The tilting hand of a robot swings in a fork and carries the tool's drive. From the wrist centre, with x toward the tool and y along the tilt axis, the tool reducer sits on a face at x = 112 mm: flange 206 mm, pilot 150 mm, sixteen M8 on a 189 mm circle. Its motor, 100 mm square and 195 mm long, points backward from x = 52 mm, 42 mm off the tool axis. At y = −96 mm the tilt reducer's 136 mm output bolts on with ten M10 on a 108 mm circle; at y = +100 mm a hollow 72.08 mm trunnion enters 26 mm, and the motor's cables come in through it. The fork's cheeks are 104 mm or more from the centre. Tilt torque peaks at 2.7 kNm; the tool bends the front face with 540 Nm at rest. Oil fills the gear space. Needed: 300 a year.

The housing has to hold a motor, a gear space and two crossing axes within about 200 mm, so I cast it in one piece. Ductile iron gives strong threads close to thin walls; sand casting on its side suits 300 a year.

It is a cup of 200 mm. The front is bored 150 mm wide and 28 mm deep for the reducer's pilot and its gears. Behind the bore the cast room goes on, 142 mm wide, to 35 mm, as the motor's pinion reaches 30 mm behind the face. A wall behind carries the motor. The back is open, so the motor slides in from behind and its heat can leave.

Two hubs of about 160 mm stand on the tilt axis. The right one has a 4 mm deep pilot for the reducer's output. Ten M10 screws at 48 kN each hold 10 × 48 × 0.12 × 0.054 = 3.1 kNm by friction, above the peak. The left one has a 72 mm bore for the pressed trunnion; it opens into the motor's space after 33 to 40 mm. Both end 100 mm from the centre, clear of the fork. The cup's front rim is wider: left round, it would reach 103 mm, 1 mm from the fork's nearest face, and a raw sand casting can stray by that much. So the rim's two sides are milled flat at y = ±101 mm, from x = 87 mm to the front face; that leaves 3 mm to the fork and 4 mm of iron beside the nearest M8 holes. The reducer's flange in front reaches 103 mm too, but it passes outside that nearest face, where the cheeks are 106 mm from the centre.

A small boss, 67.5° round the cup, takes the oil plug into the gear space.

The part in build123d (millimetres):

```python
"""Tilt housing."""

import math
from collections import namedtuple
from functools import cache
from build123d import *

STOCK, DRAFT, LEAD, PAD_R = 4, 1.5, 1, 25  # machining stock, pattern draft, lead-in chamfer, corner of a milled pad
PITCH = {3: 0.5, 6: 1, 8: 1.25, 10: 1.5, 12: 1.75, 16: 2, 20: 2.5, 24: 3}
CENTRE = [(0, 0)]


def polar(radius, angle, centre=(0, 0)):
    return centre[0] + radius * math.cos(math.radians(angle)), centre[1] + radius * math.sin(math.radians(angle))


def ring(diameter, count, first=0.0, centre=(0, 0)):
    return [polar(diameter / 2, first + 360 * k / count, centre) for k in range(count)]


def paired(half):
    """An outline that is symmetric about its first coordinate's axis, from its upper half."""
    return half + [(u, -v, *rest) for u, v, *rest in reversed(half) if v]


Gear = namedtuple("Gear", "module teeth")
SMALL_PINION = Gear(1.5, 17)
FLANGE_GEAR = Gear(1.5, 39)


def apart(a, b):
    return a.module * (a.teeth + b.teeth) / 2


Motor = namedtuple("Motor", "side corner length flange cap pilot circle screw shaft socket grip teeth axial fins gap stator winding brake")  # grip: the pinion's interference in the socket; gap, stator: the stator's bore and outside; winding, brake: from and to
SMALL_MOTOR = Motor(100, 27, 195, 12, 30, 70, 115, 8, 25, 16, 0.025, (30, 50), 6, (14, 104), 64, 90, (18, 128), (131, 165))  # ten poles
SPIGOT = 4
PLUG_D = 16
PLUG_PITCH = 1.5
RECESS = 4
HUB_Y = 100
RIM_Y = 101  # flats on the sides of the front rim: 3 to the fork
TILT_OUTPUT = 136
HUB_SCREWS = ring(108, 10, 18)
TRUNNION_SEAT = 72
CUP_D, CUP_END, TOOL_MOTOR_X, MOTOR_GAP = 200, 112, 52, 63
TOOL_MOTOR_Z = apart(FLANGE_GEAR, SMALL_PINION)
NOSE_FLANGE = 206
NOSE_PILOT = 150
NOSE_SCREWS = ring(189, 16, 11.25)


def rounded(corners):
    """The polygon through (u, v) or (u, v, radius)."""
    out = []
    for before, corner, after in zip([corners[-1], *corners], corners, [*corners[1:], corners[0]]):
        if len(corner) < 3:
            out.append((tuple(corner),))
            continue
        here = Vector(corner[:2])
        a, b = (Vector(before[:2]) - here).normalized(), (Vector(after[:2]) - here).normalized()
        half, r = math.acos(a.dot(b)) / 2, corner[2]
        points = (here + a * (r / math.tan(half)), here + (a + b).normalized() * (r / math.sin(half) - r), here + b * (r / math.tan(half)))
        out.append(tuple((p.X, p.Y) for p in points))
    return out


def belt(circles, grow=0.0):
    """The line that runs anticlockwise round circles (u, v, radius); a negative radius is a hollow."""
    ways = []
    for (u, v, r), (u2, v2, r2) in zip(circles, [*circles[1:], circles[0]]):
        ways.append(math.degrees(math.atan2(v2 - v, u2 - u) + math.asin((r - r2) / math.hypot(u2 - u, v2 - v))))
    out = []
    for (u, v, r), come, go in zip(circles, [ways[-1], *ways], ways):
        sweep = (go - come) % 360 if r > 0 else -((come - go) % 360)
        out.append(tuple(polar(r + grow, come - 90 + sweep * k / 2, (u, v)) for k in range(3)))
    return out


def oblong(u0, u1, v0, v1, r):
    return belt([(u0 + r, v0 + r, r), (u1 - r, v0 + r, r), (u1 - r, v1 - r, r), (u0 + r, v1 - r, r)])


def patch(at, size, r):
    return oblong(at[0] - size[0] / 2, at[0] + size[0] / 2, at[1] - size[1] / 2, at[1] + size[1] / 2, r)


def point(axis, spot, level):
    return {"x": (level, *spot), "y": (spot[0], level, spot[1]), "z": (*spot, level)}[axis[-1]]


def heading(way):
    return Vector(point(way, (0, 0), -1 if way[0] == "-" else 1))


def wire(outline, axis="z", level=0.0):
    edges = []
    for corner, after in zip(outline, [*outline[1:], outline[0]]):
        if len(corner) == 3:
            edges.append(Edge.make_three_point_arc(*(point(axis, p, level) for p in corner)))
        if math.dist(corner[-1], after[0]) > 1e-6:
            edges.append(Edge.make_line(point(axis, corner[-1], level), point(axis, after[0], level)))
    return Wire(edges)


def slab(axis, outline, start, end, edge=0.0, draft=0.0):
    """The outline, from start to end along the axis; it narrows by the draft, and its far edge is rounded."""
    face = Face(wire(outline))
    face = face if face.normal_at().Z > 0 else -face
    height = abs(end - start)
    with BuildPart() as block:
        extrude(face, height, dir=(0, 0, 1), taper=draft)
        if edge:
            fillet(block.faces().sort_by(Axis.Z)[-1].edges(), edge)
    plane = {"x": Plane.YZ, "y": Plane.XZ, "z": Plane.XY}[axis]
    solid = block.part.solid()
    if (end > start) == (axis == "y"):
        solid = solid.mirror(Plane.XY)
    return solid.moved(Pos(point(axis, (0, 0), start)) * plane.location)


def turned(profile, axis="z", at=(0, 0)):
    """The profile (radius, level) or (radius, level, corner), revolved about the axis through at."""
    solid = Solid.revolve(Face(wire(rounded(profile), "y")), 360, Axis.Z)
    return solid.moved(Pos(point(axis, at, 0)) * {"x": Rot(0, 90, 0) * Rot(0, 0, 30), "y": Rot(-90, 0, 0) * Rot(0, 0, 30), "z": Rot(0, 0, 0)}[axis])


def boss(axis, at, d, start, end, edge=0.0, draft=0.0):
    r = d / 2 - abs(end - start) * math.tan(math.radians(draft))
    return turned([(0, start), (d / 2, start), (r, end, edge) if edge else (r, end), (0, end)], axis, at)


def cast_on(*solids, blend=0.0):
    """Adds solids to the open part, with a foundry fillet where they meet it."""
    add(list(solids))
    if blend:
        fillet(edges(Select.NEW), blend)


def cut_away(*solids):
    add(list(solids), mode=Mode.SUBTRACT)


Cut = namedtuple("Cut", "kind name way level spots size depth raw")


def facing(name, way, level, d, spots=CENTRE, raw=0, stock=STOCK):
    return Cut("face", name, way, level, spots, d, stock, raw)


def pad(name, way, level, size, spots=CENTRE, stock=STOCK):
    return Cut("pad", name, way, level, spots, size, stock, 0)


def seat(name, way, level, d, depth, spots=CENTRE, raw=None):
    return Cut("seat", name, way, level, spots, d, depth, d - 2 * STOCK if raw is None else raw)


def tapped(name, way, level, d, depth, spots=CENTRE, pitch=None):
    return Cut("tap", name, way, level, spots, d, depth, pitch or PITCH[d])


def drill_of(cut):
    """Diameter and full depth of the drill that opens a hole."""
    return {"tap": (round(cut.size - cut.raw + 0.01, 1), cut.depth + 2 * cut.raw), "ream": (cut.size - 0.3, cut.depth + 1), "drill": (cut.size, cut.depth)}[cut.kind]


def place_of(cut, spot):
    return Plane(point(cut.way, spot, cut.level), z_dir=heading(cut.way)) if isinstance(cut.way, str) else cut.way * Pos(*spot, cut.level)


def machine(cuts):
    """Takes the machined features out of the open part."""
    for kinds in (("face", "pad", "rim"), ("seat", "slot"), ("drill", "ream", "tap")):
        tools = []
        for cut in (c for c in cuts if c.kind in kinds):
            if cut.kind in ("pad", "rim"):
                top = cut.level + sum(heading(cut.way)) * (cut.depth + 1)
                tools += [slab(cut.way[1], patch(spot, cut.size, PAD_R) if cut.kind == "pad" else belt(cut.size, 3), cut.level, top) for spot in cut.spots]
                continue
            r = cut.size / 2
            if cut.kind == "slot":
                tools += [slab(cut.way[1], belt([(*spot, r) for spot in cut.spots]), cut.level - cut.depth, cut.level + 1)]
                continue
            if cut.kind == "face":
                profile = [(0, 0), (r, 0), (r, cut.depth + 1), (0, cut.depth + 1)]
            elif cut.kind == "seat":
                profile = [(0, -cut.depth), (r, -cut.depth), (r, -LEAD), (r + LEAD, 0), (0, 0)]
            else:
                d, deep = drill_of(cut)
                below = [(d / 2, -deep), (d / 2, -cut.depth)] if deep > cut.depth else []
                profile = [(0, -deep - d / 2 * math.tan(math.radians(20))), *below, (r, -cut.depth), (r, 0), (0, 0)]
            tool = turned(profile)
            tools += [tool.moved(Location(place_of(cut, spot))) for spot in cut.spots]
        if tools:
            cut_away(*tools)


def motor_screws(motor, at=(0, 0), turn=0):
    return ring(motor.circle, 4, 45 + turn, at)


def motor_seat(way, level, motor, at, through, turn=0):
    return [seat("motor pilot", way, level, motor.pilot, SPIGOT + 1, [at], raw=0),
            seat("pinion way", way, level - sum(heading(way)) * (SPIGOT + 1), motor.shaft + 14, through - SPIGOT - 1, [at], raw=0),
            tapped("motor screws", way, level, motor.screw, max(1.5 * motor.screw, 15), motor_screws(motor, at, turn))]


TOOL_MOTOR_AT = (0, TOOL_MOTOR_Z)
CUP_PLUG_X, CUP_PLUG_R, CUP_PLUG_ANGLE, CUP_BOSS_D = 86, NOSE_FLANGE / 2 + 1, 67.5, 30
CUP_PLUG = Plane((CUP_PLUG_X, *polar(CUP_PLUG_R, CUP_PLUG_ANGLE)), z_dir=(0, *polar(1, CUP_PLUG_ANGLE)))


@cache
def tilt_body():
    r = CUP_D / 2
    with BuildPart() as tilt:
        add(turned([(0, -12), (r - 6, -12, 30), (r, 50, 200), (r, CUP_END - 26), (NOSE_FLANGE / 2, CUP_END - 22), (NOSE_FLANGE / 2, CUP_END + STOCK), (0, CUP_END + STOCK)], "x"))
        cast_on(*(boss("y", (0, 0), 164, 0, side * (HUB_Y + STOCK), 4, DRAFT) for side in (-1, 1)), blend=6)
        cast_on(boss("z", (0, 0), CUP_BOSS_D, -12, STOCK - 1, 1).moved(CUP_PLUG.location))
    return tilt.part


@cache
def tilt_room():
    with BuildPart() as room:
        add(slab("z", rounded(paired([(TOOL_MOTOR_X - STOCK, MOTOR_GAP - 5, 3), (-20, MOTOR_GAP + 4, 60), (-150, MOTOR_GAP + 4)])), -68, 150))
        cast_on(boss("y", (0, 0), TRUNNION_SEAT - 2 * STOCK, 0, 150), slab("y", oblong(-150, -30, -120, 0, 10), -MOTOR_GAP - 2, MOTOR_GAP + 2))
        cast_on(boss("x", (0, 0), NOSE_PILOT - 2 * STOCK, CUP_END + 60, TOOL_MOTOR_X + 25, 4))
    return room.part


TILT_CUTS = [
    facing("reducer face", "+x", CUP_END, NOSE_FLANGE + 6, raw=NOSE_PILOT - 2 * STOCK),
    seat("gear room", "+x", CUP_END, NOSE_PILOT, 28),
    tapped("reducer screws", "+x", CUP_END, 8, 18, NOSE_SCREWS),
    pad("motor face", "-x", TOOL_MOTOR_X, (108, 136), [(0, TOOL_MOTOR_Z + 14)]),
    *motor_seat("-x", TOOL_MOTOR_X, SMALL_MOTOR, TOOL_MOTOR_AT, 27),
    facing("right hub", "-y", -HUB_Y, 170),
    seat("carrier pilot", "-y", -HUB_Y, TILT_OUTPUT, RECESS, raw=0),
    tapped("carrier screws", "-y", RECESS - HUB_Y, 10, 22, HUB_SCREWS),
    facing("left hub", "+y", HUB_Y, 170, raw=TRUNNION_SEAT - 2 * STOCK),
    seat("trunnion", "+y", HUB_Y, TRUNNION_SEAT, 46),
    *(pad("rim flats", way, side * RIM_Y, (52, 100), [(CUP_END, 0)], NOSE_FLANGE / 2 - RIM_Y) for way, side in (("-y", -1), ("+y", 1))),
    facing("oil plug seat", CUP_PLUG, 0, CUP_BOSS_D + 6),
    tapped("oil plug", CUP_PLUG, 0, PLUG_D, 39, pitch=PLUG_PITCH),
]
casting = tilt_body() - tilt_room()
cuts = TILT_CUTS

with BuildPart() as piece:
    add(casting)
    machine(cuts)

result = piece.part
```
